The upper link of a robot arm is built from two flat plates, 2 mm thick, whose inner faces are 34 mm apart. Along each edge a rail keeps them at that distance and makes them bend as one.

Measured from the link's lower pivot, each rail is held by ten M3 through bolts, the first at 181 mm and then every 45 mm to 586 mm. They stand 31 mm from the centre line. The plates have windows up to 22 mm from that line and end at 37 mm.

The bolts must clamp hard without crushing the rail. Sideways, the wheel can push the link with 110 N. The rail moves with the arm, so it should weigh little. 32 pieces a year.

Sideways bending makes the two plates slide against each other. With their middles 36 mm apart, 110 N causes 110 / 36 = 3.1 N per millimetre of length. Over a 45 mm bolt pitch, shared by two rails, that is about 69 N a bolt, so very little metal is needed.

I use flat tube, 10 × 34 mm with 1 mm walls. Its two tall walls stand either side of each bolt and take the clamping force, so separate spacers aren't needed. The 10 mm width lies between 26 and 36 mm from the centre line, clear of windows and edge.

The tube is 424 mm long, from 170 to 594 mm. It is sawn from 6061-T6 section, and its ten 3.4 mm holes are drilled in a jig, since they must line up with two plates.

The model, in CadQuery:

```python
"""Upper rail. Z runs along the link from its lower pivot; X and Y count from the rail's own middle, not from the link's centre line."""

import cadquery as cq

CLEAR = {3: 3.4, 4: 4.5, 5: 5.5, 6: 6.6}  # clearance holes
FORK_T, FORK_GAP = 4, 30  # the bracket that carries this arm: its plates' thickness, and the room between them
FORK_W = FORK_GAP / 2 + FORK_T  # to the outer faces of bracket and upper link
LINK_T = 2
UPPER = dict(gap=2 * (FORK_W - LINK_T), first=181, rows=10, rail_from=170, rail_to=594)
ROW_PITCH = 45
RAIL_W = 10
RAIL_WALL = 1


def link_bolts(link):
    return [(0, link["first"] + k * ROW_PITCH) for k in range(link["rows"])]


UPPER_BOLTS = link_bolts(UPPER)


def through(spots, d, plane="XY", reach=200):
    """Holes right through, square to the plane."""
    return cq.Workplane(plane).pushPoints(spots).circle(d / 2).extrude(reach, both=True)


def tube(w, h, wall, low, high):
    """A length of rectangular tube along Z."""
    base = cq.Workplane("XY", origin=(0, 0, low))
    bore = base.rect(w - 2 * wall, h - 2 * wall).extrude(high - low)
    return base.rect(w, h).extrude(high - low).edges("|Z").fillet(wall).cut(bore)


def rail(link, bolts):
    """A flat tube between a link's plates, along each edge"""
    edge = tube(RAIL_W, link["gap"], RAIL_WALL, link["rail_from"], link["rail_to"])
    return edge.cut(through(bolts, CLEAR[3], "XZ"))


result = rail(UPPER, UPPER_BOLTS)
```
